Filler wire has to meet a laser beam just below the welding nozzle, and its guide is hung from the nozzle's 22 mm tube. The part asked for here grips that tube at any height and angle, lets go with one screw, and carries on its underside a 10 mm square link that swings about an M4 screw parallel to the tube, 22 mm from the tube's axis. It works close to the weld, has to connect the guide electrically to the head, and is made 1,200 times a year.

One screw that frees both height and angle means a slit collar. It is milled from 6061 plate, 14 mm thick, which stands the heat and conducts. It is left bare, because an anodised surface would insulate the guide.

The 22 mm bore has 5 mm of metal at the sides. A 2 mm slit opens the front, and an M4 screw crosses it 17 mm from the axis. That leaves almost 4 mm between screw hole and bore. The near half has a clearance hole and the far half the thread, so no nut is needed.

A 10 mm wide tail at the back matches the link. Its M4 thread runs through the full 14 mm, so the joint can be tightened and reset many times.

CAD program (CadQuery, mm):

```python
"""Wire clamp. A slit collar on the nozzle tube, whose tail carries the link."""

import cadquery as cq

CLEAR = {3: 3.4, 4: 4.5, 5: 5.5, 6: 6.6, 8: 9, 10: 11, 16: 18}
NOZZLE = 22
CLAMP_THICK = 14
CLAMP_SLIT = 2
CLAMP_SCREW = 17
LINK = 10
LINK_SWING = 22
CLAMP_OUTLINE = [(23, 16), (-16, 16), (-16, LINK / 2), (-LINK_SWING - LINK / 2, LINK / 2)]  # one half: x, y
CLAMP_RADIUS = 3

half = CLAMP_OUTLINE[0][1]
clamp = (
    cq.Workplane("XY")
    .polyline(CLAMP_OUTLINE + [(x, -y) for x, y in CLAMP_OUTLINE[::-1]])
    .close()
    .extrude(CLAMP_THICK / 2, both=True)
    .edges("|Z")
    .fillet(CLAMP_RADIUS)
)

# nozzle bore and slit
clamp = clamp.cut(cq.Workplane("XY").circle(NOZZLE / 2).extrude(CLAMP_THICK, both=True))
clamp = clamp.cut(
    cq.Workplane("XY").box(2 * half, CLAMP_SLIT, 2 * CLAMP_THICK, centered=(False, True, True))
)

# pinch screw: clearance down to the slit, thread beyond it
clamp = (
    clamp.faces(">Y")
    .workplane(origin=(CLAMP_SCREW, half, 0))
    .cboreHole(4, CLEAR[4], half)
)

# link pivot
clamp = (
    clamp.faces("<Z")
    .workplane(origin=(-LINK_SWING, 0, -CLAMP_THICK / 2))
    .hole(4)
)

result = clamp
```
